This is the moving jaw of an outdoor terminal for 100 A. A nut draws it down onto one or two stranded conductors.

- Datum: the bolt axis on the flat face of the fixed jaw.
- Fixed jaw: a groove of 4 mm radius, 1.2 mm deep, at +10 mm, for conductors of 4 to 8 mm; a groove of 7 mm radius, 1.5 mm deep, at −12 mm, for 6.5 to 14 mm.
- Either groove may be empty, and two conductors may differ in size.
- Two prongs, 12.6 mm apart and 12 mm high, stand from +15.7 to +20.7 mm. They must keep the clamp from turning.
- The bolt is 3/8 inch, with a 17.3 mm spring washer and a nut. The washer's seat may rise to 25 mm above the fixed jaw.
- Steady bolt load for 30 years in rain and frost.
- 200,000 a year.

With one groove empty, the clamp must tilt and still pull straight on its bolt. A 14 mm conductor alone tips it by about 19°, and the lip of the empty groove becomes the heel. The bolt slot therefore flares by 21° each way toward the nut. The top is a crown of 16 mm radius with flanks at 25°, so the washer finds a seat at any tilt.

The grooves are 1.2 and 4 mm deep. Together with the fixed jaw's they make 2.4 and 5.5 mm, less than the smallest conductors of 4 and 6.5 mm, so the faces don't meet before the wire is gripped.

The middle is 26 mm wide; past the small groove an 11 mm tongue runs between the prongs with 0.8 mm a side.

The clamp is sand cast on its side in phosphor bronze, with 1° of draft and a core for the flared slot, and then tinned.

The part in FreeCAD (millimetres):

```python
"""Connector clamp."""

from math import cos, radians, tan

import FreeCAD as App
import Part
from FreeCAD import Vector

SAND_DRAFT = 1
JAW_L = 40
CLAMP_X, CLAMP_W, CLAMP_T, TONGUE_W = (-16, 13.5), 26, 14, 11
CROWN_R, CROWN_SLOPE, ROCK, BOLT_SLOT = 16, 25, 21, (12, 10.5)
GROOVES = [(10, 4, 1.2, 1.2), (-12, 7, 1.5, 4)]  # x, radius, depth in the body and in the clamp


def outline(corners, y=0, inset=0):
    """A convex side view at y, counterclockwise in x and z, with its rounded corners."""
    points = [Vector(c[0], y, c[1]) for c in corners]
    joints = []
    for i, corner in enumerate(corners):
        before = (points[i] - points[i - 1]).normalize()
        after = (points[(i + 1) % len(points)] - points[i]).normalize()
        n1 = Vector(-before.z, 0, before.x)
        n2 = Vector(-after.z, 0, after.x)
        inward = (n1 + n2) * (1 / (1 + n1.dot(n2)))
        point = points[i] + inward * inset
        if len(corner) > 2:
            radius = corner[2] - inset
            reach = radius * tan(before.getAngle(after) / 2)
            middle = point + inward * (radius - radius / inward.Length)
            joints.append((point - before * reach, middle, point + after * reach))
        else:
            joints.append((point, None, point))

    edges = []
    for i, (start, middle, end) in enumerate(joints):
        edges.append(Part.LineSegment(joints[i - 1][2], start).toShape())
        if middle is not None:
            edges.append(Part.Arc(start, middle, end).toShape())
    return Part.Wire(edges)


def slot_outline(length, width, z):
    x, r = (length - width) / 2, width / 2
    return Part.Wire([
        Part.LineSegment(Vector(-x, -r, z), Vector(x, -r, z)).toShape(),
        Part.Arc(Vector(x, -r, z), Vector(x + r, 0, z), Vector(x, r, z)).toShape(),
        Part.LineSegment(Vector(x, r, z), Vector(-x, r, z)).toShape(),
        Part.Arc(Vector(-x, r, z), Vector(-x - r, 0, z), Vector(-x, -r, z)).toShape(),
    ])


def clamp_slot(start, end):
    """It flares toward the nut, so that the clamp rocks on its bolt."""
    length, width = BOLT_SLOT
    sections = [slot_outline(length + 2 * max(z, 0) * tan(radians(ROCK)), width, z) for z in (start, 0, end)]
    slot = Part.makeLoft(sections, True, True)
    rod = Part.makeCylinder(width / 2, end - start, Vector(-3, 0, start))  # opens into the large groove
    return slot.fuse(rod).removeSplitter()


def clamp_body():
    """The nut bears on its crown at any tilt; with one conductor, the empty groove's lip is the heel."""
    slope, end = radians(CROWN_SLOPE), JAW_L / 2
    apex = CLAMP_T + CROWN_R * (1 / cos(slope) - 1)
    tip = apex - end * tan(slope)
    taper = tan(radians(SAND_DRAFT))
    profile = [(-end, 2.5, 1), (-13, 0), (13.5, 0), (end, 2.5, 1), (end, tip, 1.5), (0, apex, CROWN_R), (-end, tip, 1.5)]

    # One half, drafted from the parting at y = 0
    depth = CLAMP_W / 2
    half = Part.makeLoft([outline(profile), outline(profile, -depth, depth * taper)], True, True)

    # Plan view: the narrow tongue and the wide middle
    left, right = CLAMP_X
    side, far = TONGUE_W / 2, depth + 1
    plan = Part.makePolygon([
        Vector(-end - 1, 1, -1),
        Vector(-end - 1, -side, -1),
        Vector(left + side * taper, -side, -1),
        Vector(left + far * taper, -far, -1),
        Vector(right - far * taper, -far, -1),
        Vector(right - side * taper, -side, -1),
        Vector(end + 1, -side, -1),
        Vector(end + 1, 1, -1),
        Vector(-end - 1, 1, -1),
    ])
    half = half.common(Part.Face(plan).extrude(Vector(0, 0, apex + 2)))

    for x, radius, _, groove_depth in GROOVES:
        groove = Part.makeCone(radius, radius + far * taper, far, Vector(x, 0, groove_depth - radius), Vector(0, -1, 0))
        half = half.cut(groove)

    return half.fuse(half.mirror(Vector(0, 0, 0), Vector(0, 1, 0))).removeSplitter()


result = clamp_body().cut(clamp_slot(-1, CLAMP_T + 1)).removeSplitter()
Part.show(result)
```
